- Closes the outer end of the reducer that swings a robot's wrist head, and keeps its oil in.
- Datum: the head's joint face, on the reducer's axis; z outward, mm.
- Reducer case: flange 212 across, z 0 to 18, then a spigot 180 across that ends flat at z 24. Nothing inside stands higher.
- The 24 M8 screws on a 197 circle that hold the case to the head also pass through the cover. They must go on holding 3,500 Nm at peak by friction between case and head.
- Head: ring of 224 outside.
- The chamber is filled and drained here, whichever way the head points.
- Coolant spray and knocks from outside, IP65.
- 1,000 a year.

The cover lies in the screws' clamping path, so it must seat on the case alone. Its face rests on the flange at z 18, and its rim stops 0.5 mm short of the head.

I cast it in A356, for low mass at the wrist. The screw heads then bear on aluminium, and I limit them to 27 Nm. That gives about 17 kN each, and 24 × 17 × 0.0985 × 0.12 = 4.8 kNm by friction, against 3.5. Under each head 16 mm of metal remains, and the counterbores sink the heads into the sloping edge.

A rebate over the spigot's end takes an O-ring, 2.5 mm thick in 1.9 mm of height. It lies inside the screw circle, so no oil reaches the screws.

The crown is 9 mm thick, enough for four M10 oil ports a quarter turn apart, and stays 14 mm clear of the reducer. Its rounded edge sheds coolant.

Two ports, at x ±55, would not serve every way the head can point: when that line is level both stand at the axis's height, and the chamber would fill and drain only to half its height. So two more lie at y ±55. With the axis level, one port always lies about 39 mm or more above it (55 × cos 45°) and one as far below; the last of the oil runs out once the wrist is rolled until the cover faces down.

The part in FreeCAD (millimetres):

```python
"""Drum cover."""

import math
import FreeCAD as App
import Part
from FreeCAD import Vector

CLEARANCE = {3: 3.4, 4: 4.5, 5: 5.5, 6: 6.6, 8: 9, 10: 11, 12: 13.5, 16: 17.5}
SCREW_HEAD = {3: 5.5, 4: 7, 5: 8.5, 6: 10, 8: 13, 10: 16, 12: 18, 16: 24}  # ISO 4762
LIGHT_STOCK = 3  # on the wrist's castings
LEAD_IN = 0.5  # chamfer on seats, spigots and shaft ends


def polar(radius, angle):
    return radius * math.cos(math.radians(angle)), radius * math.sin(math.radians(angle))


def circle_of(d, count):
    return tuple(polar(d / 2, (k + 0.5) * 360 / count) for k in range(count))


def rebate_depth(cord):
    return round(0.76 * cord, 1)


A5_LENGTH = 96
A5_FLANGE = (72, 90)
A5_FLANGE_D = 212
A5_SPIGOT_D = 180
A5_SCREW_SIZE = 8
A5_SCREW_GRIP = 34
A5_SCREW_SPOTS = circle_of(197, 24)
DRUM_D = 224
DRUM_COVER = [(0, 47), (88, 47, 14), (110, 36, 8), (DRUM_D / 2, -2), (103, -2), (102, 15), (89, 15), (84, 38, 8), (0, 38)]  # as cast
DRUM_PLUGS = ((55, 0), (-55, 0), (0, 55), (0, -55))  # with the axis level, one stands high and one low however the head points


def outline(corners):
    """A face through corners (radius, height) or (radius, height, fillet radius)."""
    points = [Vector(c[0], 0, c[1]) for c in corners]
    bends = []
    for i, corner in enumerate(corners):
        p = points[i]
        if len(corner) == 3:
            radius = corner[2]
            back = (points[i - 1] - p).normalize()
            ahead = (points[(i + 1) % len(points)] - p).normalize()
            half = back.getAngle(ahead) / 2
            reach = radius / math.tan(half)
            middle = p + (back + ahead).normalize() * (radius / math.sin(half) - radius)
            bends.append((p + back * reach, middle, p + ahead * reach))
        else:
            bends.append((p,))
    edges = []
    for i, bend in enumerate(bends):
        edges.append(Part.LineSegment(bends[i - 1][-1], bend[0]).toShape())
        if len(bend) == 3:
            edges.append(Part.Arc(*bend).toShape())
    return Part.Face(Part.Wire(edges))


def turned(corners):
    """An outline of (radius, height), revolved about the Z axis."""
    return outline(corners).revolve(Vector(0, 0, 0), Vector(0, 0, 1), 360)


def drum(d, low, high, x=0, y=0):
    return Part.makeCylinder(d / 2, high - low, Vector(x, y, low))


cuts = []

# rim
cuts.append(drum(DRUM_D + 8, -LIGHT_STOCK, 0.5))

# seat on the A5 case
r = (A5_FLANGE_D + 0.2) / 2
cuts.append(turned([(0, 18), (r, 18), (r, 0.5 + LEAD_IN), (r + 2 * LEAD_IN, 0.5 - LEAD_IN), (0, 0.5 - LEAD_IN)]))

# room for the A5 case and its O-ring
ring_top = A5_LENGTH - A5_FLANGE[0] + rebate_depth(2.5)
cuts.append(drum(A5_SPIGOT_D + 0.5, ring_top - 8.5, ring_top))

for x, y in A5_SCREW_SPOTS:
    # A5 case screws
    cuts.append(drum(CLEARANCE[A5_SCREW_SIZE], 17.5, 35, x, y))
    # counterbores
    cuts.append(drum(SCREW_HEAD[A5_SCREW_SIZE] + 1, A5_SCREW_GRIP, A5_SCREW_GRIP + 14.5, x, y))

# oil ports, for DIN 906 plugs
for x, y in DRUM_PLUGS:
    cuts.append(drum(10, 36, 49.5, x, y))

result = turned(DRUM_COVER).cut(cuts).removeSplitter()
Part.show(result)
```
